- Bottom front member of an equipment cabin, under its window. It lies on a steel deck between two corner posts that stand 3,260 mm apart.
- The window's seal, 22 mm thick, sits on top of it; the panes weigh about 60 kg.
- Cables and hoses up to 18 mm thick leave the cabin through it at floor level. They continue to a row of eight openings in a machine beam outside, 50 mm apart. The first is opposite a point 275 mm from the left post.
- Lines must not chafe, and powder must stay out.
- One per cabin, 12 a year.

Passing the lines through the sill keeps them flat on their way to the machine and leaves the window whole. So the sill is a hollow section with a row of holes through both walls.

Square tube of 50 x 50 x 3 mm gives the window's seal a wide enough seat. The deck supports the whole length, so the panes' weight doesn't bend it and the holes cost no strength that matters.

The eight holes are 32 mm across, at mid-height, 50 mm apart from 275 to 625 mm. Each lies opposite its opening in the beam. That leaves 18 mm of wall between holes and 9 mm above and below. The diameter takes a rubber bush that lines both walls and still passes an 18 mm line. The bush doesn't seal round the line, so some powder can creep in: that need is not fully met. Its bore is 27 mm, which leaves a gap of 4.5 mm all round a centred 18 mm line, and more round a thinner one. Once the lines are laid, each bush must be packed round them with non-hardening duct putty before the machine runs; the sill itself needs no change for that.

The tube is sawn to 3,260 mm, drilled, and welded to deck and posts.

CAD program (CadQuery, mm):

```python
"""Cabin sill."""

import cadquery as cq

NOTCH_X = 1475
PORTS = 8
PORT_X = 1800
PORT_PITCH = 50
PORT_D = 32
CABIN_L = 3360
TUBE = 50
TUBE_WALL = 3
TUBE_R = 4
BAY_L = CABIN_L - 2 * TUBE
SILL_PORTS = [(PORT_X - NOTCH_X - TUBE + k * PORT_PITCH, 0) for k in range(PORTS)]


def box_tube(width, height, wall, radius, length):
    outer = cq.Workplane("YZ").rect(width, height).extrude(length).edges("|X").fillet(radius)
    inner = cq.Workplane("YZ").rect(width - 2 * wall, height - 2 * wall).extrude(length)
    if radius > wall:
        inner = inner.edges("|X").fillet(radius - wall)
    return outer.cut(inner)


ports = cq.Workplane("XZ").pushPoints(SILL_PORTS).circle(PORT_D / 2).extrude(TUBE, both=True)
sill = box_tube(TUBE, TUBE, TUBE_WALL, TUBE_R, BAY_L).cut(ports)

result = sill
```
